- This gear brings a motor's torque to a wrap-spring slip clutch in a toy, in both directions.
- Datum: its end face on the motor's side; depths are measured away from the motor.
- It turns on a fixed 2 mm pin. A 9-tooth pinion, module 0.5, drives it 3.78:1 at 10.80 mm centres.
- The motor's 6.15 mm boss, on the pinion's axis, reaches 0.1 mm past the datum.
- The plate that carries the motor ends 0.2 mm short of the datum. A groove in it, 0.5 mm deep and from 4.9 to 7.3 mm radius about the pin, has room for a gate stub of up to 0.5 mm.
- The clutch's 7 mm drum turns on the same pin, from 0.8 to 2.7 mm deep. It has a 4.3 mm recess, 1.6 deep, facing this part.
- The spring on the drum is 8.2 mm across. Its two legs point outward to 6.4 mm radius. They spread at 72°, with 4.0 mm clear between them 5.3 mm from the axis. Pushing either leg from between them opens the coil.
- Another gear sweeps past 3.5 mm from the datum.
- Torque: 20 N mm at stall; about 5,000 rpm.
- 200,000 a year.

The spring has to sit inside the gear, because another gear passes only 3.5 mm from the datum. So the wheel is a toothed cup: 34 teeth outside, and a 13.2 mm bore that clears the spring's legs by 0.2 mm. A 0.8 mm web closes it, and about 1 mm of rim is left under the teeth.

A single lug, 3.7 mm wide, grows inward from the rim to 5.3 mm radius. It stands between the legs, so either direction of drive pushes one leg and opens the coil. Its inner corner bears on the slanting leg, at a lever of 5.4 mm, so at stall it pushes with about 20 / 5.4 = 3.7 N. The lug ends 0.35 mm short of the passing gear.

A 3.9 mm hub enters the drum's recess and lengthens the bearing on the pin to 2.3 mm, which steadies so thin a wheel. The teeth start 0.4 mm behind the end face, to clear the motor's boss.

Acetal moulds all this in one piece and slides on the steel pin. The gate goes on the end face at 6.1 mm radius, so that its stub runs in the plate's groove.

The part in CadQuery (millimetres):

```python
"""Clutch wheel. A toothed cup; either way round, the lug inside its rim pushes one leg of the spring."""

from math import acos, cos, pi, radians, sin, tan
import cadquery as cq

DRAFT = 0.6
PRESSURE_ANGLE = 20
BACKLASH = 0.04
PIN_PLAY = 0.15
ROOT_DEPTH, ROOT_ROUND = 1.4, 0.25  # in modules
SPIN_WHEEL = (34, 0.5, -0.35, 0.1)  # teeth, module, shift, top: added to the tips, so that a wheel stays in mesh when all play is taken up
SPIN_FIRST = (1.6, 4.3, 7.2)
BOSS_RELIEF = 0.4
PIN_D = 2
CLUTCH_WEB, CLUTCH_CUP_R, CLUTCH_HUB_D, CLUTCH_HUB_L, CLUTCH_LUG = 0.8, 6.6, 3.9, 1.5, (5.3, 3.7, 0.45)  # the lug's face, its width, and how far it reaches past the rim


def tip_r(gear):
    count, module, shift, top = gear
    return module * (count / 2 + 1 + shift) + top


def root_r(gear):
    count, module, shift, _ = gear
    return module * (count / 2 - ROOT_DEPTH + shift)


def teeth(gear, z0, z1):
    """An involute spur gear with round roots and a tooth on +x."""
    count, module, shift, _ = gear
    pitch, alpha = module * count / 2, radians(PRESSURE_ANGLE)
    base, tip, root = pitch * cos(alpha), tip_r(gear), root_r(gear)
    involute = lambda a: tan(a) - a
    half = lambda r: (module * (pi / 2 + 2 * shift * tan(alpha)) - BACKLASH) / (2 * pitch) + involute(alpha) - involute(acos(min(base / r, 1)))
    at = lambda r, a: (r * cos(a), r * sin(a))
    foot, middle = root + ROOT_ROUND * module, (base + tip) / 2
    outline = cq.Workplane("XY", origin=(0, 0, z0)).moveTo(*at(foot, -half(base)))
    for k in range(count):
        mid, after = 2 * pi * k / count, 2 * pi * (k + 1) / count
        outline = (
            outline.lineTo(*at(base, mid - half(base)))
            .threePointArc(at(middle, mid - half(middle)), at(tip, mid - half(tip)))
            .lineTo(*at(tip, mid + half(tip)))
            .threePointArc(at(middle, mid + half(middle)), at(base, mid + half(base)))
            .lineTo(*at(foot, mid + half(base)))
            .threePointArc(at(root, (mid + after) / 2), at(foot, after - half(base)))
        )
    return outline.close().extrude(z1 - z0)


CLUTCH_W = SPIN_FIRST[1] - SPIN_FIRST[0]

face, width, reach = CLUTCH_LUG
boss = cq.Workplane("XY", origin=(0, 0, -BOSS_RELIEF)).circle(root_r(SPIN_WHEEL) - 0.25).extrude(BOSS_RELIEF, taper=10)
cup = cq.Workplane("XY", origin=(0, 0, -CLUTCH_W)).circle(CLUTCH_CUP_R).extrude(CLUTCH_W - CLUTCH_WEB)
lug = cq.Workplane("XY", origin=(face, 0, -CLUTCH_W - reach)).box(
    CLUTCH_CUP_R + 0.3 - face, width, CLUTCH_W + reach - CLUTCH_WEB, centered=(False, True, False)
)
hub = (
    cq.Workplane(cq.Plane(origin=(0, 0, -CLUTCH_WEB), xDir=(1, 0, 0), normal=(0, 0, -1)))
    .circle(CLUTCH_HUB_D / 2)
    .extrude(CLUTCH_HUB_L, taper=DRAFT)
)
bore = cq.Workplane("XY").circle((PIN_D + PIN_PLAY) / 2).extrude(-CLUTCH_W)

result = teeth(SPIN_WHEEL, -CLUTCH_W, -BOSS_RELIEF).union(boss).cut(cup).union(lug).union(hub).cut(bore)
```
